The fixed half of a telescopic handle on hedge shears: a second tube with the grip slides over it. Two per tool, 200,000 a year.

Measured from its front end:

- Front: a plastic sleeve round the blade's tang presses in, 23.08 mm across with crush ribs to 23.3, and reaches 100.5 mm. A 4 mm spring pin crosses at 8 mm.
- Rear: a plastic plug, 23.08 mm across, enters by 30 mm and stands 45.9 mm out behind. It must neither turn nor pull out. Its axle, which works the twist lock, is 0.5 mm off centre, and that offset must lie square to the spring pin.
- Outside: the sliding tube's collar has a 25.9 mm bore.
- The sliding tube's mouth is at 20 mm when pushed in, and its closed end at 319 mm. A stop 55.7 mm behind the mouth meets the plug at full reach. Travel: at least 170 mm.

Load: 150 N sideways, 440 mm from the front end at full reach. Used wet, rubbed by the collar.

Collar and inserts together point to a stock size: 25.4 x 1.2 mm tube, with a 23.0 mm bore. It leaves 0.5 mm in the collar for a powder coat and running play.

At the tang's end the load bends the tube with 150 × 0.343 = 51 N m. Over a section modulus of 527 mm³ that is 98 MPa. Local bearing raises it to an estimated 270 MPa, still to be tested, so the steel is S355, which yields at 355.

The length is 256 mm. Less 20 mm to the mouth and 55.7 mm to the stop, that gives 180 mm of travel, and the plug still ends 17 mm short of the closed end.

The tube is sawn and cross-drilled 4 mm for the pin. The plug is held by eight dimples pressed 1 mm into the wall, in two rows of four, 8 and 23 mm from the rear end. They lock it against both turning and pulling, with no screws to stand proud under the sliding tube.

The model, in CadQuery:

```python
"""Inner tube. Pinned to the tang at the front, dimpled into the cam plug at the rear."""

import cadquery as cq

INNER_D = 25.4
INNER_WALL = 1.2
INNER_LEN = 256
INNER_BORE = INNER_D - 2 * INNER_WALL
CAP_WALL = 2
RIM = 1.5
PIN_D = 4
PIN_LEN = 26
PIN_AT = 11.5
DIMPLE_R, DIMPLE_DEPTH, DIMPLE_ROWS, DIMPLES = 4, 1, (8, 23), 4
LOCK_TURN = 170
PAST_CENTRE = 15
INNER_AT = CAP_WALL + RIM
CAM_AT = LOCK_TURN / 2 - PAST_CENTRE - 180  # the plug and its dimples are turned back by this angle, which brings the axle's offset square to the pin


def punches(radius):
    """The dimpling punches, as spheres of the given radius, at the rear of the tube."""
    spheres = cq.Workplane("XY")
    for z in DIMPLE_ROWS:
        spheres = spheres.add(
            cq.Workplane("XY", origin=(0, 0, INNER_LEN - z))
            .polarArray(INNER_D / 2 + DIMPLE_R - DIMPLE_DEPTH, 180 / DIMPLES - CAM_AT, 360, DIMPLES)
            .sphere(radius, combine=False)
        )
    return spheres


dimpled = True

bore = cq.Workplane("XY").circle(INNER_BORE / 2).extrude(INNER_LEN)
if dimpled:
    bore = bore.cut(punches(DIMPLE_R + INNER_WALL))

tube = cq.Workplane("XY").circle(INNER_D / 2).extrude(INNER_LEN).cut(bore)
if dimpled:
    tube = tube.cut(punches(DIMPLE_R))

pin = (
    cq.Workplane("XZ", origin=(0, 0, PIN_AT - INNER_AT))
    .circle(PIN_D / 2)
    .extrude(PIN_LEN / 2, both=True)
)

result = tube.cut(pin)
```
